Front half-ring of a round robot vacuum: it feels contact and carries the sensor windows. Coordinates in mm from the robot's middle on the floor; angles from straight ahead.

- Guides: two 6.4 mm bosses at x ±70.3, y -118.5, hanging down to tubes that end at z 58. Ribs across the bosses end at z 60.5. Travel 3.5 back, 1.5 sideways; a side push must also move it back.
- Levers push it out with 1 N each at ±21 degrees, radius 157, z 30 to 33.
- Panes, 1.4 thick at the edge and 20.7 high round z 44: one spans ±59 degrees, two span 16 degrees at ±77.5.
- Two strips below, top at z 20.5, each with three 2.2 mm screws at radius 155.3: 7.8, 52.6 and 88.6 degrees.
- Fixed ring above: radius 147.5, underside at z 73. Ribs at z 69.6, y -8.3, reaching out to x ±152.3, carry the rear ends.
- Rear shell begins at y 9.5 beside the ring.
- Outer radius at most 175.
- Stall push 15 N; impact 0.1 J.
- 50,000 a year.

A large visible shell with many fittings points to injection-moulded ABS, which also takes knocks. The wall is 2.4 mm thick and leans 0.7 degrees for the mould. A band at the foot, radius 160, meets furniture first.

Two flat arms, 16 mm wide and 2.2 mm thick, reach in over the tubes. Each has a V-shaped eye round its boss. A sideways shift of 1.5 mm slides along the V and moves the bumper back 2 mm, so the levers feel side contact too. The same V centres it at rest.

The top flange turns inward to radius 148.2. It covers the gap beside the ring and rides on the ribs. Near its ends it is cut back, so that it can sway.

Panes sit in rebates 1.4 mm deep on a land 1.5 mm wide, flush with the wall's outer face. Round each, a border 2.2 mm wide is sunk 0.3 mm, so the pane stands that much proud of it. Slides in the mould form these, and lifters free the arms and the front screw bosses. The rearmost bosses run right up to the flange and need no lifter. Small slopes inside guide it over the lever noses.

The part in CadQuery (millimetres):

```python
"""Bumper."""

import math
import cadquery as cq

SIDES = (1, -1)  # left, right
DRAFT = 0.7
SMALL_PILOT = 1.7
BUMPER_R = 160
RING_R = 147.5
BUMPER_END_Y = 0.5
END_SLOPE = 0.46
CASE_SCREWS, TUBE_TOP = ((70.3, -118.5), (142.7, 10.7), (70.7, 127.8)), 58
BUMP = 3.5
SWAY = 1.5
BUMPER_Z = 20.5
BUMPER_IN = 157.2
STRIP_SCREW_R = 155.3
STRIP_SCREW_ANGLES = (7.8, 52.6, 88.6)
ARM_W = 16
WINDOW_Z, WINDOW_H, WINDOW_HALF, PANE_ANGLE, PANE_HALF, PANE_T, PANE_LAND = 44, 21, 59, 77.5, 8, 1.4, 1.5
SURROUND = 2.2
LEVER_NOSE_ANGLE = 21


def both(*points):
    """Each point and its twin on the right side."""
    return [(s * x, y) for x, y in points for s in SIDES]


def around(angle, r):
    """The place at radius r, so many degrees from straight ahead toward the left."""
    return r * math.sin(math.radians(angle)), -r * math.cos(math.radians(angle))


def peg(x, y, z0, z1, d, draft=DRAFT):
    """A round boss: d across at its tip z1, wider at its root z0."""
    height = abs(z1 - z0)
    root = d / 2 + height * math.tan(math.radians(draft))
    return cq.Workplane(obj=cq.Solid.makeCone(root, d / 2, height, cq.Vector(x, y, z0), cq.Vector(0, 0, z1 - z0)))


def turned(*profile, arc=360, middle=0):
    """A profile in (r, z), revolved about z; a part of a turn is centred on the direction middle, as in around()."""
    return (
        cq.Workplane("XZ")
        .polyline(profile)
        .close()
        .revolve(arc, (0, 0, 0), (0, 1, 0))
        .rotate((0, 0, 0), (0, 0, 1), middle - 90 - arc / 2)
    )


def pilot(x, y, z0, z1, d):
    """The cored hole for a tapping screw, with its lead-in at z0."""
    mouth = d / 2 + 0.03
    return turned(
        (0, z0 - 0.1), (d / 2 + 0.4, z0 - 0.1), (mouth, z0 + 0.4), (mouth - (z1 - z0) * 0.01, z1), (0, z1)
    ).translate((x, y, 0))


def ahead_of(y, far=200):
    """All that lies ahead of the slanted line which crosses the ring's radius at y."""
    left = [(far, -far), (far, y + (far - RING_R) * END_SLOPE), (RING_R - 10, y - 10 * END_SLOPE)]
    right = [(-px, py) for px, py in reversed(left)]
    return cq.Workplane("XY").polyline(left + right).close().extrude(90)


def bumper_r(z):
    """The radius of the bumper's face above its band."""
    return BUMPER_R - 0.4 - (z - BUMPER_Z) * 0.012


def window(half, middle, inset):
    """A round-ended window through the bumper's wall."""
    r, span = WINDOW_H / 2 - inset, half - math.degrees(WINDOW_H / 2 / BUMPER_R)
    opening = turned(
        (150, WINDOW_Z - r), (165, WINDOW_Z - r), (165, WINDOW_Z + r), (150, WINDOW_Z + r),
        arc=2 * span - 1, middle=middle,
    )
    for s in SIDES:
        angle = middle + s * span
        way = s * 90 if abs(angle) > PANE_ANGLE else angle  # a side window's rear end lies along the mould's slide
        plane = cq.Plane(
            origin=(*around(angle, BUMPER_R - 2.2), WINDOW_Z),
            xDir=(math.cos(math.radians(way)), math.sin(math.radians(way)), 0),
            normal=(*around(way, 1), 0),
        )
        end = cq.Workplane(plane).center(-2 * s, 0).slot2D(2 * r + 4, 2 * r).extrude(5, both=True)
        opening = opening.union(end)
    return opening


def windows(inset):
    front, left, right = [window(half, middle, inset) for half, middle in WINDOWS]
    return front.union(left).union(right)


def skin(depth, proud):
    return turned(*[(bumper_r(z) + d, z) for z, d in [(30, -depth), (30, proud), (60, proud), (60, -depth)]])


WINDOWS = [(WINDOW_HALF, 0), (PANE_HALF, PANE_ANGLE), (PANE_HALF, -PANE_ANGLE)]
STRIP_SCREWS = [around(angle, STRIP_SCREW_R) for angle in STRIP_SCREW_ANGLES]


def make_bumper():
    x, y = CASE_SCREWS[0]
    # its V centres the bumper, and turns a push from the side into one on the levers
    eye = (
        cq.Workplane("XY", origin=(x, y, 0))
        .polyline([(0, 0), (-SWAY, -2), (-SWAY, 0.2 - BUMP), (SWAY, 0.2 - BUMP), (SWAY, -2)])
        .close()
        .offset2D(3.35, "arc")
        .extrude(80)
    )
    # slides round the top shell's boss
    arm = (
        cq.Workplane("XY", origin=(x, (y + 7 - 150) / 2, TUBE_TOP))
        .rect(ARM_W, y + 7 + 150)
        .extrude(2.2)
        .edges("|Z")
        .fillet(4)
        .intersect(cq.Workplane("XY").circle(BUMPER_IN + 0.3).extrude(80))
        .cut(eye)
    )
    # the rear boss runs up to the flange, so that it needs no lifter
    column = peg(*STRIP_SCREWS[-1], 72, BUMPER_Z, 4.6, 0.55).intersect(
        turned((150, BUMPER_Z), (158.4, BUMPER_Z), (157.8, 68.5), (155, 70.8), (150, 71))
    )
    rebates = windows(0).intersect(skin(PANE_T, 2))
    surrounds = windows(-SURROUND).intersect(skin(0.3, 2))
    lead_in = [(BUMPER_IN - 1, BUMPER_Z), (BUMPER_IN + 0.7, BUMPER_Z), (BUMPER_IN - 1, BUMPER_Z + 4)]  # for the levers' noses

    wall = (
        cq.Workplane("XZ")
        .moveTo(BUMPER_IN, BUMPER_Z)
        .lineTo(BUMPER_IN - 0.6, 67)
        .threePointArc((155.9, 68.6), (154.3, 69.5))
        .lineTo(RING_R + 0.7, 70.6)
        .lineTo(RING_R + 0.7, 72.7)
        .lineTo(155, 71.7)
        .threePointArc((157.9, 70.3), (bumper_r(67.5), 67.5))
        .lineTo(bumper_r(BUMPER_Z), BUMPER_Z)
        .close()
        .revolve(190, (0, 0, 0), (0, 1, 0))
        .rotate((0, 0, 0), (0, 0, 1), -90 - 190 / 2)
    )
    band = turned(
        (BUMPER_R - 1, BUMPER_Z), (BUMPER_R, BUMPER_Z), (BUMPER_R - 0.1, 28), (BUMPER_R - 1, 28.6), arc=173
    )
    bumper = wall.union(band).intersect(ahead_of(BUMPER_END_Y))

    for part in (arm, column):
        bumper = bumper.union(part).union(part.mirror("YZ"))
    for px, py in both(*STRIP_SCREWS[:-1]):
        bumper = bumper.union(peg(px, py, BUMPER_Z + 7.5, BUMPER_Z, 4.8))

    bumper = bumper.cut(surrounds)
    for s in SIDES:
        bumper = bumper.cut(turned(*lead_in, arc=8, middle=s * LEVER_NOSE_ANGLE))
    bumper = bumper.cut(rebates)

    # room to sway
    room = (
        cq.Workplane("XY", origin=(0, 0, 69))
        .polyline([(145, -30), (RING_R + SWAY + 0.3, -13), (RING_R + SWAY + 0.3, 10), (140, 10)])
        .close()
        .extrude(11)
    )
    bumper = bumper.cut(room).cut(room.mirror("YZ"))

    bumper = bumper.cut(windows(PANE_LAND))
    for px, py in both(*STRIP_SCREWS):
        bumper = bumper.cut(pilot(px, py, BUMPER_Z, BUMPER_Z + 6.2, SMALL_PILOT))
    return bumper


result = make_bumper()
```
